Most users of a bench instrument never use its 2 mm reference socket, which must then be closed against splashes. The socket has a round bore 2.0 mm across and 10 mm deep, in a nose 6 mm across that stands about 1 mm out of the rear wall. Other connectors leave a free radius of 8.5 mm round its axis. Fingers must be able to pull the closure out and push it back many times, without tools and without marking the contact. It meets salt solution, water and 70% ethanol. We need 5,000 a year.

The closure has to stretch, seal and come out again without scratching a contact, so it is soft: silicone, compression moulded in one piece. Silicone also stands salt and ethanol.

A peg 2.3 mm across enters the 2.0 mm bore, squeezed 0.15 mm on each side, which both seals and holds it. It is 4 mm long, well short of the bore's end, and its last 0.7 mm tapers to 1.6 mm so that it finds the hole.

A flange 6 mm across and 1.5 mm thick covers the end of the nose exactly and stops the peg. Behind it a 4 mm stalk gives the fingers a grip and ends 8 mm from the nose. The whole stays within 3 mm of the axis, clear of the other plugs. The mould parts under the flange, so no flash runs along the sealing peg.

CAD program (CadQuery, mm):

```python
"""Socket plug."""

import cadquery as cq

SOCKETS = {  # x, body (width, depth, height), height of axis, nose and mouth (width, height, corner, length)
    "pH socket": (55, (14.7, 15, 15.5), 8.5, (12.7, 12.7, 0, 8.7), None),  # BNC, 1/2-28 bulkhead thread
    "Reference socket": (37, (8, 12, 10), 6, (6, 6, 0, 5), (2, 2, 0, 10)),  # 2 mm
    "Temperature socket": (22, (12, 11, 5), 2.5, (6, 6, 0, 3), (3.6, 3.6, 0, 14)),  # 3.5 mm jack
    "USB socket": (2, (12, 12.5, 11), 5.5, (12, 11, 0.5, 4), (8.5, 7.8, 1, 9)),  # USB-B
    "Serial socket": (-28, (30.8, 8.5, 12.5), 6.25, (30.8, 12.5, 0.5, 4), None),  # D-sub 9
    "Power socket": (-57, (9, 11, 11), 6.5, (9, 11, 0.5, 3.5), (6.3, 6.3, 0, 10))}  # 5.5 x 2.1 jack


def turned(*outline):
    """An outline of (r, z), revolved about z."""
    return cq.Workplane("XZ").polyline(outline).close().revolve(360, (0, 0, 0), (0, 1, 0))


r = SOCKETS["Reference socket"][4][0] / 2
# closes the reference socket, which a combination electrode leaves unused
plug = turned((0, -4), (r - 0.2, -4), (r + 0.15, -3.3), (r + 0.15, 0), (3, 0), (3, 1.5), (2, 2.5), (2, 8), (0, 8))

result = plug
```
